Fifteen a year, three in each exhibition robot: this part holds the outer ring of a crossed-roller bearing over a servo, so that the servo's shaft carries torque only. The bearing is 30 by 41 by 5 mm and splits between its rings at 35 mm. All heights count from the servo's face. The part stands on sheet flanges at 0.5 mm, which have four M3 threads in a rectangle of 53 by 36 mm. The bearing lies from 4.5 to 9.5 mm, and a flat 2 mm plate with the same hole pattern is screwed down over it to clamp the outer ring. Below the bearing a horn and a disc turn, up to 32.5 mm across. The worst bending is 3.6 N m, from a leaning trunk. The hub on the servo decides where the bearing's centre lies. A cover leaves an opening of 66 by 58 mm around the part.

The bearing needs a round, square seat, and that rules out bent sheet or a print. I mill the block from 6061 plate, 62 by 52 by 8.9 mm, and finish the 41 mm seat to H7 with a boring head.

The seat is 4.9 mm deep, so the 5 mm ring stands 0.1 mm proud and the cover plate clamps the ring before it touches the block. Below it a 37 mm throat leaves a ledge 2 mm wide. That bears on the outer ring only, clears the inner one by 1 mm all round, and clears the turning disc by more than 2 mm.

The four holes are 3.4 mm for M3 screws. The play is wanted: the block stays loose until the hub has centred the bearing, and only then is it tightened. Bored to fit on pins, it would force the servo's shaft to one side.

The bending of 3.6 N m across a 41 mm ring is about 90 N at each edge. The thinnest wall beside the seat, 5.5 mm, takes that easily.

The part in build123d (millimetres):

```python
"""Bearing block. z = 0 is its underside, 0.5 above the servo's face; the bearing goes in from the top."""

from collections import namedtuple
from build123d import *

Servo = namedtuple("Servo", "name width nose tail depth horn_d horn_t boss_d circle horn_holes horn_screw case_screw "
                            "side_rows side_pitch face_pitch face_rows socket_y grams rated stall")
LARGE = Servo("Large", 33.5, 13.75, 44.75, 44, 26, 2.5, 10, 22, 8, 2.5, 2.5, (-4, -36), 16, 27, (-41.5,), -22, 165, 2.1, 10.6)
LEAD_IN = 0.4  # chamfer at the mouth of the seat
CLEAR = {2: 2.2, 2.5: 2.7, 3: 3.4, 4: 4.5, 6: 6.6}
SERVO_FLOAT = 0.5  # from the servo's face to the block; the servo can shift by as much each way along its shaft
Support = namedtuple("Support", "name servo bore d width split hub_d seat hub_length grip bracket_screw")
TRUNK_SUPPORT = Support("Bearing", LARGE, 30, 41, 5, 35, 32.5, 7, 19.5, 8, 8)
RING_PROUD = 0.1
BLOCK = (62, 52, LARGE.horn_t + TRUNK_SUPPORT.seat - SERVO_FLOAT - RING_PROUD)
BLOCK_R, BLOCK_THROAT, BLOCK_HOLES, BLOCK_SEAT = 5, 37, (53, 36), TRUNK_SUPPORT.width - RING_PROUD
UNDER = (Align.CENTER, Align.CENTER, Align.MAX)


def grid(along_x, along_y):
    return [(i * along_x / 2, j * along_y / 2) for i in (-1, 1) for j in (-1, 1)]


def bore(places, diameter, depth):
    """Holes that go in from each place, against its z."""
    with Locations(*places):
        Cylinder(diameter / 2, depth, align=UNDER, mode=Mode.SUBTRACT)


def block_outline():
    with BuildSketch() as outline:
        RectangleRounded(*BLOCK[:2], BLOCK_R)
        Circle(BLOCK_THROAT / 2, mode=Mode.SUBTRACT)
        with Locations(grid(*BLOCK_HOLES)):
            Circle(CLEAR[3] / 2, mode=Mode.SUBTRACT)
    return outline.sketch


with BuildPart() as block:
    extrude(block_outline(), amount=BLOCK[2])
    bore([Pos(0, 0, BLOCK[2])], TRUNK_SUPPORT.d, BLOCK_SEAT)  # H7 for the crossed-roller bearing
    chamfer(block.faces().sort_by(Axis.Z)[-1].edges().filter_by(GeomType.CIRCLE).sort_by(SortBy.RADIUS)[-1], LEAD_IN)

result = block.part
```
